- Wall between the gears and the mainspring of a toy motor, clamped between two case halves. It is lowered over arbors that stand loose in the first half, before the second goes on.
- Positions are (back, up) in mm from the winding axis.
- Guide pins, 1.6 across, at (−5.1, −7), (21.7, −7) and (21.7, 5.1).
- It carries three pivots, 1.4 across with a 0.6 point, at (7.9, 0.9), (13.4, −5.5) and (16.7, −0.8). They keep full size for 1.0 past the gear-side face; the points end at 1.7.
- Passing through, with bearings elsewhere: a 3.4 arbor at (0, 0) and a 1.5 axle at (7.2, −5.5). The axle's 2.8 collar may rub on the gear side.
- Case outline: back −7.4 to 24, up −9.3 to 7.4, plus a belly of radius 6 round the axle and the pivot behind it.
- Indoor use, light grease. 50,000 a year.

This piece has to find three loose pivots at once, so the holes do the work. It is a flat ABS moulding, 1.2 mm thick, which supports each pivot over 0.7 mm, past the hole's lead-in.

The pivot holes are 1.5 mm across and open to 1.8 at the gear side, so the 0.6 mm points enter even when an arbor leans a little. The first pin has a close hole of 1.7 mm. The second has a slot of the same width, lengthened by 0.6 mm along the line between them, which stops rotation but forgives shrinkage over the 26.8 mm. The third hole is 2.2 mm and clear.

The winding arbor and the axle already have bearings in the case halves. Their holes, 3.7 and 1.95 mm, are wide enough not to touch them.

The model, in OpenSCAD:

```openscad
// Partition. X runs back and Y up from the ground, so the winding axis is at (0, 13). The gear side is at z = 0, the mainspring's side at z = -1.2.

$fn = 96;
eps = 0.01;

function polar(radius, degrees, centre = [0, 0]) = centre + radius * [cos(degrees), sin(degrees)];

// The way from a to the point at those distances from a and b, left of the line between them.
function reached(a, from_a, b, from_b) =
    let (span = norm(b - a))
    atan2(b[1] - a[1], b[0] - a[0]) + acos((pow(from_a, 2) + pow(span, 2) - pow(from_b, 2)) / (2 * from_a * span));

DRUM_TOP = 22;
UNDERSIDE = 2.5;  // ground clearance
FIT = 0.1;
SHELL_WALL = 1.5;
PLATE_T = 1.2;
CEILING = DRUM_TOP - SHELL_WALL;
FLOOR = UNDERSIDE + PLATE_T;
KNOB_Z = 13;
PARTITION_T = 1.2;
MOTOR_TOP = CEILING - FIT;
MOTOR_BACK = 24;
CORNER_R = 2.3;
NOSE_R = 5;
BELLY_R = 6;
MOTOR_FRONT = KNOB_Z - MOTOR_TOP;
CASE_PIN_D = 1.6;
CASE_PINS = [
    [MOTOR_FRONT + CORNER_R, FLOOR + CORNER_R],
    [MOTOR_BACK - CORNER_R, FLOOR + CORNER_R],
    [MOTOR_BACK - CORNER_R, MOTOR_TOP - CORNER_R]
];
// on the diameter: PLAY, doubled or tripled, round what only passes through; PIVOT_PLAY round pivots and guide pins
PLAY = 0.15;
PIVOT_PLAY = 0.1;
LEAD = 0.3;
PIVOT_D = 1.4;
FIRST_MODULE = 0.5;
MODULE = 0.4;
FIRST_TEETH = 22;
MIDDLE_TEETH = 22;
AXLE_TEETH = 21;
PINION_TEETH = 10;
FIRST_GAP = FIRST_MODULE * (FIRST_TEETH + PINION_TEETH) / 2 - FIT / 2;  // set close: the teeth's thrust takes up the play of three bearings outward
MIDDLE_GAP = MODULE * (MIDDLE_TEETH + PINION_TEETH) / 2;
ESCAPE_GAP = MODULE * (AXLE_TEETH + PINION_TEETH) / 2;
TYRE_D = 15;
AXLE_Y = 7.2;
PALLET_GAP = 5.7;
PALLET_WAY = 55;
WIND_AT = [0, KNOB_Z];
AXLE_AT = [AXLE_Y, TYRE_D / 2];
FIRST_WAY = reached(WIND_AT, FIRST_GAP, AXLE_AT, MIDDLE_GAP);
MIDDLE_AT = polar(FIRST_GAP, FIRST_WAY, WIND_AT);
ESCAPE_AT = polar(ESCAPE_GAP, 0, AXLE_AT);
PALLET_AT = polar(PALLET_GAP, PALLET_WAY, ESCAPE_AT);
BELLY_AT = [AXLE_Y + ESCAPE_GAP / 2, AXLE_AT[1]];
SNAIL_D = 3.4;
AXLE_D = 1.5;

// A slot along X, centred, with the given distance between its ends' centres.
module slot(length, d) {
    hull()
        for (x = [-length / 2, length / 2])
            translate([x, 0]) circle(d = d);
}

// The motor's side view: rounded over the spring, with a belly under the axle's gear and the escape wheel.
module case_outline() {
    hull() {
        for (pin = CASE_PINS)
            translate(pin) circle(CORNER_R);
        translate([MOTOR_FRONT + NOSE_R, MOTOR_TOP - NOSE_R]) circle(NOSE_R);
    }
    translate(BELLY_AT) slot(ESCAPE_GAP, 2 * BELLY_R);
}

// A bore toward -z with a lead-in at its mouth.
module bore(d) {
    rotate_extrude()
        polygon([
            [0, eps],
            [d / 2 + LEAD / 2, eps],
            [d / 2 + LEAD / 2, 0],
            [d / 2, -LEAD],
            [d / 2, -PARTITION_T - eps],
            [0, -PARTITION_T - eps]
        ]);
}

difference() {
    translate([0, 0, -PARTITION_T])
        linear_extrude(PARTITION_T) case_outline();

    translate(WIND_AT) bore(SNAIL_D + 2 * PLAY);
    translate(AXLE_AT) bore(AXLE_D + 3 * PLAY);
    for (at = [MIDDLE_AT, ESCAPE_AT, PALLET_AT])
        translate(at) bore(PIVOT_D + PIVOT_PLAY);

    // on the case's pins, a close hole locates it and one is clear
    translate(CASE_PINS[0]) bore(CASE_PIN_D + PIVOT_PLAY);
    translate(CASE_PINS[2]) bore(CASE_PIN_D + 2 * LEAD);

    // the slot that turns it
    translate([CASE_PINS[1][0], CASE_PINS[1][1], -PARTITION_T - eps])
        linear_extrude(PARTITION_T + 2 * eps)
            slot(2 * LEAD, CASE_PIN_D + PIVOT_PLAY);
}
```
